One bar design is wanted for three places in a machine frame, each between front and rear rails whose inner faces are 740 mm apart. Positions are in mm from the bar's front end.

- Two bars lie low in the cabinet and carry a transformer and a pump stand. M6 screws from above hold the stand at 39 and 371, and the transformer at 480 and 680.
- One of these two also holds a floor sheet from below, M6 at 370.
- The third lies in the deck, in a strip 30 wide between a tray and a deck plate, its top flush with the plate. M6 screws hold the tray to its side at 190 and 550, 15 below the top. Two 30 wide bars butt against that side, centred at 115 and 625.
- Corner brackets join all three to the frame with M6 screws.
- Load on a low bar: 400 N, taken at mid-length.
- 60 a year.

The strip in the deck is 30 mm wide, so the bar is 30 x 30 slot profile, sawn to 740 mm. The same section is strong enough for the two low places, and one length then serves all three.

With 400 N at the middle, the moment is 400 x 0.74 / 4 = 74 N m. The section modulus is about 2.4 cm³, which gives 31 MPa. 6063-T6 yields at about 170 MPa.

A slot runs along the middle of every face. The top slot takes the feet of transformer and pump stand, the bottom one the floor's screw, and a side slot the tray's screws, which sit 15 mm down and so on its centreline. Because T-nuts slide, the three bars can have different screw positions and still be the same piece, with no holes to drill. The bar is anodised after sawing.

CAD program (build123d, mm):

```python
"""Cross bar."""

from build123d import *

CUT = Mode.SUBTRACT
TAP_DRILL = {3: 2.5, 4: 3.3, 5: 4.2, 6: 5, 8: 6.8}


def grid(us, vs):
    return [(u, v) for u in us for v in vs]


def row(count, pitch):
    return [(k - (count - 1) / 2) * pitch for k in range(count)]


DEPTH = 800
CELL = 30
HALF = CELL / 2
CORE, CORE_TAP = TAP_DRILL[8], 22
SLOT = [(5, 0), (5, -0.8), (4.1, -0.8), (4.1, -2.2), (8.25, -2.2), (8.25, -5), (4.25, -9)]
PROFILE_R, VOID = 2, [(4.5, 12.8), (4.5, 9), (9, 4.5), (9, -4.5), (4.5, -9), (4.5, -12.8)]
CROSS_RAIL = DEPTH - 2 * CELL


def rounds(d, z0, z1, spots=((0, 0),), plane=Plane.XY, mode=Mode.ADD):
    """Cylinders square to the plane, from z0 to z1."""
    with BuildSketch(plane.offset(z0)) as sketch:
        with Locations(*spots):
            Circle(d / 2)
    extrude(sketch.sketch, z1 - z0, plane.z_dir, mode=mode)


def holes(d, z0, z1, spots=((0, 0),), plane=Plane.XY):
    rounds(d, z0, z1, spots, plane, CUT)


def both_sides(points):
    """An outline from its right half."""
    return points + [(-u, *rest) for u, *rest in reversed(points)]


length = CROSS_RAIL
cells = 1
tapped = False

width, cores = cells * CELL, grid(row(cells, CELL), (0,))
mouths = [Pos(x, side * HALF) * Rot(Z=90 - 90 * side) for x, _ in cores for side in (1, -1)]
mouths += [Pos(side * width / 2, 0) * Rot(Z=-90 * side) for side in (1, -1)]
with BuildPart() as bar:
    with BuildSketch():
        RectangleRounded(width, CELL, PROFILE_R)
        with Locations(*mouths):
            Polygon(*both_sides(SLOT), align=None, mode=CUT)
        with Locations(*cores):
            Circle(CORE / 2, mode=CUT)
        if cells == 2:
            Polygon(*both_sides(VOID), align=None, mode=CUT)
    extrude(amount=length)
    if tapped:
        holes(8, 0, CORE_TAP, cores)

result = bar.part
```
